The pump's welded oil tank needs its end wall opposite the drive. Measure from the middle of the tank's bottom edge.

It stands between the front and back walls, whose inner faces are 228 mm apart, and reaches from the floor plate's underside to the tank's top at 362 mm. Inside are oil below 80 °C and, near the top, a welded ledge for the lid.

Outside lies a cooling-water jacket, closed by strips welded to the wall; the water stands between heights 68 and 326. Six round stays, 20 mm in diameter, tie the jacket's sheet to this wall. They sit at -70, 0 and 70 mm across, at heights 154 and 240. They arrive already welded into the jacket, so their wall ends can be reached only from inside the tank.

With its outlet shut, the jacket sees 4 bar. No leak is allowed either way. Yearly need: 600.

This is a flat plate, 228 x 362 x 6 mm, cut by laser from S235 like a blank for any welded tank. It needs no bends, as the neighbouring walls form the corners.

Six 14 mm holes sit opposite the stays. Each stay's 20 mm end covers its hole with a 3 mm land all round, and the welder fills the hole from inside the tank. That both fixes the stay and closes the wall.

At 4 bar a stay holds about 0.4 x 70 x 86 = 2,400 N. Over the plug's 154 mm² this is 16 MPa.

The wall itself is held at the stays and at the closing strips, and every vertical step between them is 86 mm. Taken as a clamped strip, 6 mm plate sees 0.4 x 86² / (2 x 6²) = 41 MPa, well under the yield of 235 MPa.

The model, in build123d:

```python
"""End wall."""

from build123d import *

TANK_W = 240
TANK_H = 362
WALL = 6
INSIDE_W = TANK_W - 2 * WALL
BASE_H = 75
JACKET_Z = 140
JACKET_H = 264
JACKET_REAR = -40
PLUG_WELD_D = 14
JACKET_STAY_RISE = 43
JACKET_STAY_X, JACKET_STAY_Y = (-45, 22, 89), (-70, 0, 70)
JACKET_STAY_Z = [JACKET_Z + JACKET_H / 2 + side * JACKET_STAY_RISE for side in (-1, 1)]
UP, UNDER = (Align.CENTER, Align.CENTER, Align.MIN), (Align.CENTER, Align.CENTER, Align.MAX)


def face_up(z):
    return Plane.XY.offset(z)


def drill(plane, places, d, depth):
    """Holes into the face at plane; a negative depth goes in from underneath."""
    with Locations(plane), Locations(*places):
        Cylinder(d / 2, abs(depth), align=UNDER if depth > 0 else UP, mode=Mode.SUBTRACT)


FRONT_PLUGS, END_PLUGS, BACK_PLUGS = ([(u, z - BASE_H) for u in along for z in JACKET_STAY_Z] for along in (JACKET_STAY_X, JACKET_STAY_Y, [-x for x in JACKET_STAY_X if x > JACKET_REAR]))

with BuildPart() as wall:
    Box(INSIDE_W, TANK_H, WALL, align=(Align.CENTER, Align.MIN, Align.MIN))
    drill(face_up(WALL), END_PLUGS, PLUG_WELD_D, WALL)

result = wall.part
```
